Between a drone's top deck and its lidar stands a support that must block as little air as possible. The datum is the deck's upper face at the aircraft's centre, y forward.

- Below: the deck has M3 screw holes at (±29, ±36.5), used from underneath, and 3.2 mm peg holes at (29, 30) and (−29, −30).
- Above, with its underside at z = 48: a 68 x 82 mm metal cooling plate with the same holes, screwed from above. It is taken off for service.
- The plate has a wing hanging from each side, 44 mm wide, at x = ±31 to ±34, down to z = 29.
- Inside, on the deck: a radio 44 x 26 x 9 mm centred at y = −24, whose leads leave rearward within 15 mm of the centre line, and a fan inlet at (0, 15).
- Load: up to 0.6 kg.
- 100 a year.

Air and leads have to pass through, so this is an open tower: a 68 x 82 mm frame, 48 mm high, with 2.4 mm walls. Printed in PA12, it needs no mould for 100 a year.

Arches 32 mm wide and 39 mm high pierce the front and rear. The radio's leads leave through the rear one, and both feed the fan. A 3 mm slit above each arch opens the space under the plate. Each side is cut away 47 mm wide and down to z = 27.5, which leaves 1.5 mm round the hanging wings.

Bosses of 8 x 14 mm stand in the corners at top and bottom. They are 8.5 mm high, enough for 6.5 mm deep holes for threaded inserts, since bare nylon threads would wear with repeated service. Pegs of 2.8 mm, 2 mm long, place the tower on the deck and the plate on the tower.

CAD program (CadQuery, mm):

```python
"""Lidar mount. An open tower; the heat plate is its roof."""

import cadquery as cq

SIDES = (-1, 1)
INSERT_D = 4
INSERT_HOLE_L = 6.5
LEAD_IN = 0.4
DECK_T = 2
MOUNT_H, HEAT_PLATE_T = 48, 3
WINDOW_R = 4
MOUNT_W, MOUNT_WALL, MOUNT_R = 68, 2.4, 5
MOUNT_L = 82
ARCH_W, ARCH_H, SLIT_Z, SLIT_H = 32, 39, 43.5, 3
MOUNT_HOLES, MOUNT_PEG, MOUNT_BOSS = (58, 73), (29, 30), (8, 14)
WING_W = 44
WING_H = 22
WING_GAP = 1.5
PEG_D = 2.8

MOUNT_PEGS = [(side * MOUNT_PEG[0], side * MOUNT_PEG[1]) for side in SIDES]


def insert_hole(depth=INSERT_HOLE_L):
    """For an M3 heat-set insert, from z = 0 down."""
    r = INSERT_D / 2
    return (
        cq.Workplane("XZ")
        .polyline([(0, 0), (r + LEAD_IN, 0), (r, -LEAD_IN), (r, -depth), (0, -depth)])
        .close()
        .revolve(360, (0, 0, 0), (0, 1, 0))
    )


hole, boss_h = insert_hole().val(), INSERT_HOLE_L + 2
bottom = cq.Workplane("XY")
top = cq.Workplane("XY", origin=(0, 0, MOUNT_H))

mount = (
    cq.Workplane("XY")
    .box(MOUNT_W, MOUNT_L, MOUNT_H, centered=(True, True, False))
    .edges("|Z")
    .fillet(MOUNT_R)
    .faces("|Z")
    .shell(-MOUNT_WALL)
)

# bosses for inserts and pegs
bosses = (
    cq.Workplane("XY")
    .rarray(MOUNT_HOLES[0], MOUNT_HOLES[1] - 6, 2, 2)
    .box(*MOUNT_BOSS, boss_h, centered=(True, True, False))
    .edges("|Z")
    .fillet(3)
)
mount = mount.union(bosses).union(bosses.translate((0, 0, MOUNT_H - boss_h)))

arch = cq.Workplane("XY").box(ARCH_W, 2 * MOUNT_L, 2 * ARCH_H).edges("|Y").fillet(4)
slit = (
    cq.Workplane("XZ", origin=(0, 0, SLIT_Z))
    .slot2D(ARCH_W, SLIT_H)
    .extrude(MOUNT_L, both=True)
)
# for the heat plate's wings
wings = (
    cq.Workplane("XY")
    .box(2 * MOUNT_W, WING_W + 2 * WING_GAP, 2 * (WING_H + WING_GAP))
    .edges("|X")
    .fillet(WINDOW_R + WING_GAP)
    .translate((0, 0, MOUNT_H + HEAT_PLATE_T))
)
mount = mount.cut(arch).cut(slit).cut(wings)

for plane in (bottom.workplane(invert=True), top):
    holes = plane.rarray(*MOUNT_HOLES, 2, 2).eachpoint(lambda loc: hole.moved(loc), True)
    mount = mount.cut(holes)

lower_pegs = (
    bottom.pushPoints(MOUNT_PEGS)
    .circle(PEG_D / 2)
    .extrude(-DECK_T)
    .faces("<Z")
    .edges()
    .chamfer(LEAD_IN)
)
upper_pegs = (
    top.pushPoints(MOUNT_PEGS)
    .circle(PEG_D / 2)
    .extrude(DECK_T)
    .faces(">Z")
    .edges()
    .chamfer(LEAD_IN)
)

result = mount.union(lower_pegs).union(upper_pegs)
```
